- Carries a show robot's arm and turns it. Ten a year.
- Datum: the shaft's inner end, distances outward along it.
- 0 to 10: a cam with a 12 mm bore. It drives the shaft through a 4 mm spring pin across its middle.
- 10.2 to 22.2 and 61.2 to 73.2: two oil-soaked bronze bushes, 12 mm bore.
- 73.4 to 118: the arm's hub, 12 mm bore with a 4 mm keyway, for a key 4 × 4 × 20. The keyway stands a quarter turn round from the spring pin, which sets the arm's angle to the cam. The arm must slide on and off on the finished robot.
- A cap, screwed to the hub, lies across the shaft's end at 119 and is held there by an M5 screw.
- Torque up to 2.5 N m, at 5 rpm, through a third of a turn.
- A visitor may push the hand sideways with 75 N, 300 mm from the axis.

The sideways push sets the strength: 75 × 0.300 = 22.5 N m of bending where the shaft leaves the outer bush. In a 12 mm shaft that is about 134 MPa. Even if the key seat had to bear all of it, it would see some 176 MPa, about half of what C45 steel stands before it yields.

I turn it to one diameter, 11.96 mm, over its whole 119 mm. That gives 0.04 mm of play in the bushes, and cam, bushes and hub all slide on from an end without a shoulder in the way.

The cross hole for the spring pin is 5 mm from the inner end. The key seat is 2.5 mm deep and lies within the hub; the key sees only 2.5 / 0.006 = 420 N. An M5 thread, 12 mm deep in the outer end, holds the arm, so one screw frees it. Both ends are chamfered 0.5 mm.

The part in CadQuery (millimetres):

```python
"""Shoulder shaft."""

import cadquery as cq

SKIN = 0.91
HEAVY = 3.04

KEY_W = 4
KEY_L = 20
KEY_DEEP = 2.5
CAM_T = 10
BEARING_WALL = 202
BUSH_T = 3
QUILL_L = 57
QUILL_X, END_FLOAT = BEARING_WALL - HEAVY, 0.2
SHAFT_X = QUILL_X - BUSH_T - END_FLOAT - CAM_T
CROSS_PIN_D = 4
ARM_W = 40
ARM_IN = 263
ARM_X = ARM_IN + SKIN + ARM_W / 2
ARM_HUB_X = QUILL_X + QUILL_L + BUSH_T + END_FLOAT
ARM_KEY_X, ARM_CAP_X = ARM_HUB_X + 18, ARM_X + ARM_W / 2 + SKIN  # a key drives the arm; one screw holds its cap on the shaft's end
SHAFT_D, SHAFT_L, SHAFT_TAP, SHAFT_DRILL = 11.96, ARM_CAP_X - SHAFT_X, 12, 15


def key_seat(z):
    """In a 12 mm shaft, on +x."""
    return (
        cq.Workplane("YZ")
        .workplane(offset=6 - KEY_DEEP)
        .center(0, z)
        .slot2D(KEY_L, KEY_W, 90)
        .extrude(KEY_W)
    )


shaft = cq.Workplane("XY").circle(SHAFT_D / 2).extrude(SHAFT_L).faces("<Z or >Z").edges().chamfer(0.5)

cross_pin = cq.Workplane("XZ").center(0, CAM_T / 2).circle(CROSS_PIN_D / 2).extrude(8, both=True)
shaft = shaft.cut(cross_pin)  # for the cam
shaft = shaft.cut(key_seat(ARM_KEY_X - SHAFT_X))
for d, depth in ((5, SHAFT_TAP), (4.2, SHAFT_DRILL)):  # tapped M5
    shaft = shaft.cut(cq.Workplane("XY", origin=(0, 0, SHAFT_L)).circle(d / 2).extrude(-depth))

result = shaft
```
